The free front wheel of a toy's track turns with this axle at up to about 120 rpm, in household dust and some damp, and 120,000 are needed a year. From the inner end of the wheel's 9 mm deep hexagon socket (6.12 mm across flats), a load of 100 N acts 16 mm outboard, and an M2.5 x 6 screw holds the wheel through a 2 mm floor at the socket's end. Inboard of the same point, a plastic bearing of 5.1 mm bore spans 0.3 to 3.1 mm, a bronze bush of 3 mm bore spans 38 to 42 mm, and a DIN 6799 clip for a 2.3 mm groove sits behind the bush.

The axle bends most at the outer bearing, 17.7 mm from the load. At 4.94 mm diameter that is 100 x 17.7 / 11.8 mm³ = 150 MPa, which mild steel stands without hardening. I keep this diameter almost to the bush and step down to 2.94 mm only over the last 7 mm, where little bending is left.

The head is a hexagon of 6 mm across flats, 9 mm long, to fill the wheel's socket. It holds about as much steel as 15 mm of the shank, three diameters, so it can be upset cold instead of turning the whole shank down from hexagon bar. At 120,000 a year that saves over a third of the steel and most of the time.

The head's end is tapped 5 mm deep, and the screw enters by 4 mm. The groove lies 0.2 mm behind the bush, so the clip holds the axle without clamping it. Nickel plating keeps rust off.

CAD program (FreeCAD, mm):

```python
"""Idler axle."""

import math
import FreeCAD as App
import Part
from FreeCAD import Vector

HEX_AF, HEX_LENGTH, HEX_X = 6, 9, 104  # the head; each X counts from the vehicle's middle
WHEEL_SCREW = dict(d=2.5, length=6, head=5, high=2.1)
TAP_DEPTH, TAP_DRILL, TAP_DRILL_DEPTH = 5, 2.05, 6.5
SHAFT_FIT = 0.06  # the journal is this much under its bush's 3 mm bore, and the shank under 5 mm
SHAFT_BORE, JOURNAL_BORE = 5, 3
SHAFT_D, JOURNAL_D = SHAFT_BORE - SHAFT_FIT, JOURNAL_BORE - SHAFT_FIT
SHAFT_END_X, CLIP_X, STEP_X, STEP_CONE = 59.5, 61.2, 66.6, 1.7  # the axle steps down only at the inner bearing, where it hardly bends
SHAFT_FLATS = 4
CLIP = dict(groove=2.3, d=6, thick=0.6)  # DIN 6799


def bore(x, y, z0, z1, d):
    return Part.makeCylinder(d / 2, abs(z1 - z0), Vector(x, y, min(z0, z1)))


def block(x0, x1, y0, y1, z0, z1):
    return Part.makeBox(abs(x1 - x0), abs(y1 - y0), abs(z1 - z0), Vector(min(x0, x1), min(y0, y1), min(z0, z1)))


def turned(profile):
    """The solid of a closed (r, z) profile turned about Z."""
    points = [Vector(0, r, z) for r, z in profile]
    face = Part.Face(Part.makePolygon(points + points[:1]))
    return face.revolve(Vector(0, 0, 0), Vector(0, 0, 1), 360)


def shaft_profile():
    """(r, z) of a shaft from its tip to under its head, which lies at z = 0."""
    r, journal, end, step = SHAFT_D / 2, JOURNAL_D / 2, SHAFT_END_X - HEX_X, STEP_X - HEX_X
    return [(0, end), (journal - 0.3, end), (journal, end + 0.3), (journal, step), (r, step + STEP_CONE), (r, -0.2), (r + 0.2, 0)]


def head_profile():
    """(r, z) of the head before it is trimmed to a hexagon."""
    r = HEX_AF / math.sqrt(3)
    over = 1  # both chamfers run on past the hexagon's corners
    return [(r - 0.3, 0), (r + over, 0.3 + over), (r + over, HEX_LENGTH - 0.6 - over), (r - 0.6, HEX_LENGTH), (0, HEX_LENGTH)]


def clip_groove():
    return CLIP_X - HEX_X - 0.025, CLIP_X - HEX_X + CLIP["thick"] + 0.025


flats = None

shaft = turned(shaft_profile() + head_profile())

corner = HEX_AF / math.sqrt(3)
hexagon = Part.makePolygon([Vector(corner * math.cos(math.radians(60 * i)), corner * math.sin(math.radians(60 * i)), 0) for i in range(6)] + [Vector(corner, 0, 0)])
head = Part.Face(hexagon).extrude(Vector(0, 0, HEX_LENGTH))
shaft = shaft.cut(bore(0, 0, 0, HEX_LENGTH, 2 * HEX_AF).cut(head))

shaft = shaft.cut(bore(0, 0, *clip_groove(), SHAFT_D).cut(bore(0, 0, *clip_groove(), CLIP["groove"])))
if flats:  # this axle has none; they are for a driven shaft of the same shape
    for s in (1, -1):
        shaft = shaft.cut(block(-3, 3, s * SHAFT_FLATS / 2, s * 3, *flats))

deep, drill, tap = HEX_LENGTH - TAP_DRILL_DEPTH, TAP_DRILL / 2, WHEEL_SCREW["d"] / 2
shaft = shaft.cut(turned([(0, deep - 0.6 * drill), (drill, deep), (drill, HEX_LENGTH - TAP_DEPTH), (tap, HEX_LENGTH - TAP_DEPTH), (tap, HEX_LENGTH), (0, HEX_LENGTH)]))

result = shaft.removeSplitter()
Part.show(result)
```
